- Seals a pipette's piston in its cylinder, so that air moves exactly with the piston.
- Cylinder: plastic, reamed to 5 mm.
- Piston end, measured up from its end face: a barb 2.8 mm across from 0.3 to 0.9 mm, a neck 2.2 mm across up to 1.7 mm, then a 3 mm stem. A 4.8 mm collar begins at 4.0 mm.
- At the piston's lowest point, 0.4 mm of overrun included, 1.1 mm is left between the piston's end face and the cylinder's floor.
- Stroke 18.5 mm, greased with PFPE. Pressure differs by about 0.03 bar, mostly as suction from below.
- Drag below 0.5 N, even when dry.
- Must go on without tools or glue.
- Autoclaved at 121 °C for 20 minutes.
- 80,000 a year.

An O-ring could leak along its groove as well as at the bore, and its squeeze depends heavily on tolerances. A closed cup has only one place to leak. Its 0.8 mm floor covers the piston's end and leaves 0.3 mm to the cylinder's floor.

The skirt is 0.55 mm thick and 5.3 mm across, so the bore bends it in by 0.15 mm a side. Dry silicone can rub with a coefficient of about 1. At 60 Shore A I estimate that the skirt would press with about 0.9 N in all, so it would drag 0.9 N dry and miss the limit by 0.4 N. The silicone is therefore 30 Shore A, which is about a third as stiff. The skirt presses with 0.3 N, and drags 0.05 N greased and 0.3 N dry; on the lip's 0.25 mm band that is still about 0.7 bar, against the 0.03 bar to be sealed. The cup opens upwards, so suction below lets the air above press the lip outwards.

Silicone stands the steam and stretches over the barb. The pocket is 0.1 mm smaller than barb and neck, and so grips both. The seal is 4.4 mm high and ends 0.4 mm short of the collar.

Compression moulding suits the size and number. The mould parts at the skirt's end face, where the edge turns in to 4.8 mm, so flash stays off the bore.

The part in CadQuery (millimetres):

```python
"""Seal. A closed cup, so that no air passes between it and the piston. Its thin skirt (30 Shore A) presses on the bore with 0.3 N, and runs in PFPE grease. y runs up from the cup's underside, 0.8 mm below the piston's end face."""

import cadquery as cq

PLAY = 0.1
STEM_D = 3
BARB_D = 2.8
BARB_NECK_D = 2.2
BARB = (0.8, 1.7, 2.5)
SEAL_HEIGHT = 4.4
LIP_D = 5.3
LIP_T = 0.55
LIP_END_D = 4.8


def turned(*profile):
    """The solid of a profile of (radius, y) about the seal's axis."""
    return cq.Workplane("XY").polyline(profile).close().revolve(360, (0, 0, 0), (0, 1, 0))


(end, back, root), lip, neck, barb = BARB, LIP_D / 2, (BARB_NECK_D - PLAY) / 2, (BARB_D - PLAY) / 2

result = turned(
    (0, 0), (1.5, 0), (1.95, 0.5), (STEM_D / 2 + 0.05 + LIP_T, root), (lip, SEAL_HEIGHT - 0.5), (lip, SEAL_HEIGHT - 0.25), (LIP_END_D / 2, SEAL_HEIGHT),
    (lip - LIP_T, SEAL_HEIGHT), (lip - LIP_T, SEAL_HEIGHT - 0.5), (STEM_D / 2 + 0.05, root),
    (neck, root), (neck, back), (barb, back), (barb, end + 0.3), (neck, end), (0, end),
)
```
